Design a small anchor for cable ties. It goes on the inner and outer walls of a machine's base and cabinet, wherever cables or hoses need holding.

- Datum is the wall's face. The walls are flat steel, 2 to 10 mm thick, and are powder coated after the anchors are on.
- The bundle lies along the anchor, clear of the wall. It is 5 to 14 mm in diameter.
- An ordinary tie, up to 8 mm wide, must thread under the anchor after coating and close round the bundle.
- Someone will tug on the cable: allow 80 N straight off the wall.
- No holes through the wall, since some are splashed from the other side.

We fit 28 to a machine and build 25 machines a year, so 700 in all.

With no holes allowed, the anchor is welded on. It is a strip of DC01 sheet bent to a hat, with a flat foot at each end for the weld. It is coated together with its wall.

The strip is 12 mm wide, so a 14 mm bundle sits along its top and the tie draws both together. The opening beneath is 26 mm long and 14.5 mm high, which leaves room to thread an 8 mm tie by hand after coating. Each foot is 14 mm long, and the whole piece measures 57 mm.

The sheet is 1.5 mm thick. Taken as a simple beam of 27.5 mm, the top bends under 80 N to 80 × 27.5 / 4 / 4.5 = 122 MPa, below the steel's minimum yield of about 140 MPa.

Laser-cut strips with four equal bends of 1.5 mm inside radius need no special tool, which suits 700 a year.

CAD program (FreeCAD, mm):

```python
"""Tie bridge."""

import FreeCAD as App
import Part
from FreeCAD import Vector

span, height, width, foot = 26, 16, 12, 14  # length of the opening, height over the wall, width of the strip, length of each foot
TIE_BRIDGE_T = 1.5

t = TIE_BRIDGE_T
inside, tip = span / 2, span / 2 + t + foot
under = height - t


def bend_edges(shape, levels):
    """Edges across the sheet at the given heights, without those at the tips of the feet."""
    return [
        e for e in shape.Edges
        if e.BoundBox.YLength > width / 2
        and abs(e.CenterOfMass.x) < tip - 0.01
        and any(abs(e.CenterOfMass.z - z) < 0.01 for z in levels)
    ]


points = [
    (-tip, 0), (-inside, 0), (-inside, under), (inside, under), (inside, 0), (tip, 0),
    (tip, t), (inside + t, t), (inside + t, height), (-inside - t, height), (-inside - t, t), (-tip, t),
]
profile = Part.makePolygon([Vector(x, -width / 2, z) for x, z in points + points[:1]])
bridge = Part.Face(profile).extrude(Vector(0, width, 0))

# bends with inside radius t and outside radius 2 t
bridge = bridge.makeFillet(t, bend_edges(bridge, (t, under)))
bridge = bridge.makeFillet(2 * t, bend_edges(bridge, (0, height)))

result = bridge
Part.show(result)
```
